When a tilting table's head comes down to level, it lands on an adjustable stop, and that contact sets the level every time. The head is cast iron, which would dent, so it needs a separate contact piece.

- Mounting: flat underside of the head, with an 8 mm hole 12 deep, 330 mm from the tilt axis.
- Counterpart: a hardened steel pin, 12 mm in diameter, flat-ended, standing square to the head when level. Its end is 5 mm below the head's underside.
- Force: up to 4.8 kN if the crank is wound hard down.
- The piece must not work loose, and it faces down into coolant mist.
- One to a table, 40 tables a year.

Level depends on this face staying flat, so the button is C45, hardened, with face and shank ground.

The head is 5 mm high, which fills the gap to the pin. At 13 mm across it covers the 12 mm pin with a little to spare. It also spreads the 4.8 kN over the iron: the ring between the 8 mm hole and the bevelled edge is 63 mm², or 76 N/mm², which grey iron takes easily in compression.

The shank is 8.02 in diameter and 10 long, a press fit that needs no screw in the contact face. The hole is 2 mm deeper, so the head seats on the casting and the shank never bottoms. An undercut beneath the head lets the grinding wheel finish the shank right up to the shoulder.

CAD program (OpenSCAD, mm):

```openscad
// Rest button, drawn upside down: z = 0 is its seat on the underside of the
// table's head, and the contact face, which looks down in use, is on top.

$fn = 96;

PRESS = 0.04;  // twice the shank's interference, on the diameter
UNDERCUT_W = 2.5;
UNDERCUT_DEPTH = 0.6;
UNDERCUT_R = 0.5;
BUTTON_D = 13;
BUTTON_H = 5;
BUTTON_SHANK_D = 8;
BUTTON_SHANK_L = 10;

// Section of a turned ring or, with no bore, a rod; its outer edges are broken.
module ring(outer, inner, z0, z1, edge = 0.5) {
    r = outer / 2;
    polygon([
        [inner / 2, z0], [r - edge, z0], [r, z0 + edge],
        [r, z1 - edge], [r - edge, z1], [inner / 2, z1]
    ]);
}

// Section of the run-out for the grinding wheel, on that side of a shoulder.
module undercut(d, shoulder, side) {
    floor_r = d / 2 - UNDERCUT_DEPTH;
    over = d / 2 + UNDERCUT_DEPTH;
    ramp = UNDERCUT_DEPTH / tan(20);
    polygon([
        [over, shoulder],
        for (a = [90 : 7.5 : 180])
            [floor_r + UNDERCUT_R * (1 + cos(a)),
             shoulder + side * UNDERCUT_R * (1 - sin(a))],
        [floor_r, shoulder + side * (UNDERCUT_W - ramp)],
        [over, shoulder + side * (UNDERCUT_W + ramp)]
    ]);
}

rotate_extrude()
    difference() {
        union() {
            ring(BUTTON_D, 0, 0, BUTTON_H);
            ring(BUTTON_SHANK_D + PRESS / 2, 0, -BUTTON_SHANK_L, 1);
        }
        undercut(BUTTON_SHANK_D, 0, -1);
    }
```
